- Ends a cooler's water tube in a joint that can be unbolted.
- The tube is 35 x 2 mm copper-nickel and arrives square to the joint. After bending and brazing, its end may lie anywhere from level with the joint face to 8 mm behind it.
- The mating flange is 100 mm square and 18 mm thick, with a raised face 80 mm in diameter and 2 mm high. That face holds an O-ring in a groove from 56.2 to 66.2 mm diameter.
- Four M12 x 50 bolts with 10.8 mm nuts, on a 100 mm circle at the corners, pull 16.7 kN each.
- Water at 7 bar, tested at 10.5 bar; oil outside, 0 to 80 °C.
- 240 a year are needed.

The uncertain tube end decides this part. A blind socket would force every coil to one exact length, so I bore the flange right through at 35.15 mm and let it slide before brazing. With the tube end 4 mm behind the face, about 11 mm is brazed; at the far limit about 7 mm is left, still more than three tube walls. A 0.8 mm lead-in at the back takes the filler.

The other flange has the groove, so this face is plain and flat. The plate is 304 stainless, 100 mm square and 16 mm thick, sawn from flat bar and milled.

The corners hang free past the 80 mm raised face. Each bolt pulls 10 mm outside its edge, and 16,700 × 10 / 2,620 mm³ = 64 MPa, which suits 304. With 16 + 18 mm of flange, a 50 mm bolt still fills its nut. The four holes are 13.5 mm.

The part in CadQuery (millimetres):

```python
"""Coil flange."""

import cadquery as cq

TUBE_D = 35
SOCKET_D = TUBE_D + 0.15  # capillary gap for the silver braze
LEAD_IN = 0.8
FLANGE_W, FLANGE_T = 100, 16
BOLT_CIRCLE = 100
HOLE_M12 = 13.5


def square_plate(thick):
    """A four-bolt plate with its seal face on z = 0, looking down."""
    return (
        cq.Workplane("XY")
        .box(FLANGE_W, FLANGE_W, thick, centered=(True, True, False))
        .edges("#Z")
        .chamfer(LEAD_IN)
        .faces(">Z")
        .workplane(origin=(0, 0, thick))
        .polarArray(BOLT_CIRCLE / 2, 45, 360, 4)
        .hole(HOLE_M12)
    )


result = (
    square_plate(FLANGE_T)
    .faces(">Z")
    .workplane(origin=(0, 0, FLANGE_T))
    .cskHole(SOCKET_D, SOCKET_D + 2 * LEAD_IN, 90)
)
```
